Design the front end wall of a lunar rover's tent-shaped body. y runs from the centreline toward the rover's left, z from the ground.

It stands on the floor at z 126.5 and reaches the deck's seat at 330. The side sheets' inner faces run from y ±147.5 at the floor to ±74.9 at z 326; their top flanges reach in to ±57.5. M3 screws enter 3 mm behind the outer face: from below at y ±30, ±108 and ±135 (lander feet), from above at ±42, and through each side at 30, 100 and 170 mm down its slope.

It carries M20 units with jam nuts at y ±32, z 277; a mast housing on M3 at y ±25.5, z 310 and 324, with a 12 mm lead hole at z 311.5; a cable shelf on M3 at y ±17 and ±51, z 227; and M4 probes at (-110, 208) and (133, 145), with two thin leads.

A 50 N side push at z 626 reaches it through the housing. Mass matters. Two a year.

Screws enter this wall from all four sides, so its edge has to hold threads while its middle only closes a hole. I mill it from 6 mm 6061 plate: an M3 thread on the mid-plane keeps 1.5 mm of metal each side.

An 11 mm rim takes the edge threads, 7 to 10 mm deep. A full-thickness band from z 218 to 233 carries the shelf's screws. Below it, six bays go down to a 1 mm skin. Ribs 2 mm wide keep each bay 25.5 mm high, so that the thin skin doesn't flex under the cutter or drum at launch. Round the M20 ports the skin is 2.5 mm, because jam nuts clamp there and the mast housing's lower screws pull there. Its upper screws pass through the full rim, and both probes also sit in the rim.

The top corners step down to z 326, which clears the side sheets' flanges; only the middle, 101 mm wide, rises to the deck's seat.

The model, in CadQuery:

```python
"""Front wall, drawn lying flat.

x is the brief's y, and y is its z, the height above the ground; z = 0 is the outer face, and the metal lies toward -z.
"""

import math
import cadquery as cq

PITCH = {2: 0.4, 2.5: 0.45, 3: 0.5, 4: 0.7}
CLEAR = {2: 2.4, 2.5: 2.9, 3: 3.4, 4: 4.5}
SLOPE = 70
SIDE_T = 1.5
SIDE_TOP_Y = 75
BELLY_Z = 120
FLOOR_T = 5
FLOOR_Y = 143
DECK_Z = 330
WALL_T = 6
WALL_RIM = 11
SKIN = 1
SEAM_Z = 221
SEAM_W = 1
SEAM_DEPTH = 0.4
RIB, WALL_BAYS, PORT_SKIN = 2, 3, 2.5  # ribs part a thin skin into narrow bays; round the ports it is thicker
FLOOR_TOP = BELLY_Z + SIDE_T + FLOOR_T
TOP_FLANGE_Y = 57.5
LOW_SCREW_Y = 135
WALL_SIDE_SCREWS, WALL_FLOOR_SCREWS, WALL_DECK_SCREWS = (30, 100, 170), (-108, -30, 30, 108), (-42, 42)
PORT_Y = 32
PORT_Z = 277
PORT_THREAD = 20
FRONT_PROBES = ((-110, 208), (133, 145))
PROBE_LEAD_HOLES = ((-24, 258), (-16, 258))
SHELF_SCREW_Y = (-51, -17, 17, 51)
SHELF_SCREW_Z = 227
SCOPE_SCREWS, SCOPE_LEAD_Z, SCOPE_LEAD_D = [(y, z) for y in (-25.5, 25.5) for z in (310, 324)], 311.5, 12
SIN, COS = math.sin(math.radians(SLOPE)), math.cos(math.radians(SLOPE))


def between_ribs(start, end, count):
    """Both ends of each of so many like bays."""
    pitch = (end - start + RIB) / count
    return [(start + k * pitch, start + (k + 1) * pitch - RIB) for k in range(count)]


def side_y(z, inward=0):
    """Half the body's width at height z, so far inside the side frames' outer faces."""
    return SIDE_TOP_Y + (DECK_Z - z) * COS / SIN - inward / SIN


def drill(plane, points, d, depth):
    """Holes from a face inward."""
    return cq.Workplane(plane).pushPoints(points).circle(d / 2).extrude(-depth)


def tap(plane, points, size, depth):
    """Blind threads, over a tapping hole that runs three pitches further."""
    return drill(plane, points, size, depth).union(drill(plane, points, size - PITCH[size], depth + 3 * PITCH[size]))


PORT_HOLES = [(x * PORT_Y, PORT_Z) for x in (-1, 1)]
SHELF_SCREWS = [(y, SHELF_SCREW_Z) for y in SHELF_SCREW_Y]
probes = FRONT_PROBES
more_holes = [(SCOPE_SCREWS + SHELF_SCREWS + list(PROBE_LEAD_HOLES), CLEAR[3]), ([(0, SCOPE_LEAD_Z)], SCOPE_LEAD_D)]

notch, band = DECK_Z - 4, (SEAM_Z - 3, SHELF_SCREW_Z + 6)
half = [(side_y(FLOOR_TOP, SIDE_T), FLOOR_TOP, 2), (side_y(notch, SIDE_T), notch, 2), (TOP_FLANGE_Y - 3, notch, 5.5), (TOP_FLANGE_Y - 7, DECK_Z, 2)]
edge = lambda z, way: (way * side_y(z, SIDE_T + WALL_RIM), z)
low, high = FLOOR_TOP + WALL_RIM, DECK_Z - WALL_RIM
port_bay = [edge(band[1], -1), edge(band[1], 1), edge(high, 1), edge(high, -1)]
low_bays = [[(2 * way, z0), edge(z0, way), edge(z1, way), (2 * way, z1)] for way in (-1, 1) for z0, z1 in between_ribs(low, band[0], WALL_BAYS)]

corners = half + [(-x, y, r) for x, y, r in half[::-1]]
wall = cq.Workplane("XY").polyline([(x, y) for x, y, r in corners]).close().extrude(-WALL_T)
for x, y, r in corners:
    wall = wall.edges("|Z").edges(cq.selectors.NearestToPointSelector((x, y, -WALL_T / 2))).fillet(r)

for bays, skin in (([port_bay], PORT_SKIN), (low_bays, SKIN)):
    for bay in bays:
        pocket = cq.Workplane("XY", origin=(0, 0, -WALL_T)).polyline(bay).close().extrude(WALL_T - skin)
        wall = wall.cut(pocket.edges("|Z").fillet(6))
wall = wall.cut(cq.Workplane("XY").center(0, SEAM_Z).rect(2 * FLOOR_Y, SEAM_W).extrude(-SEAM_DEPTH))

outer = cq.Plane.named("XY")
wall = wall.cut(drill(outer, PORT_HOLES, PORT_THREAD + 0.2, WALL_T))
wall = wall.cut(drill(outer, probes, 4, WALL_T))
for points, d in more_holes:
    wall = wall.cut(drill(outer, points, d, WALL_T))

floor = cq.Plane((0, FLOOR_TOP, 0), (1, 0, 0), (0, -1, 0))
deck = cq.Plane((0, DECK_Z, 0), (-1, 0, 0), (0, 1, 0))
wall = wall.cut(tap(floor, [(x, -WALL_T / 2) for x in WALL_FLOOR_SCREWS], 3, 7))
wall = wall.cut(tap(floor, [(x * LOW_SCREW_Y, -WALL_T / 2) for x in (-1, 1)], 3, 10))  # for the hold-down feet
wall = wall.cut(tap(deck, [(x, -WALL_T / 2) for x in WALL_DECK_SCREWS], 3, 7))
for way in (-1, 1):
    slant = cq.Plane((way * (SIDE_TOP_Y - SIDE_T * SIN), DECK_Z - SIDE_T * COS, -WALL_T / 2), (way * COS, -SIN, 0), (way * SIN, COS, 0))
    wall = wall.cut(tap(slant, [(s, 0) for s in WALL_SIDE_SCREWS], 3, 8))

result = wall
```
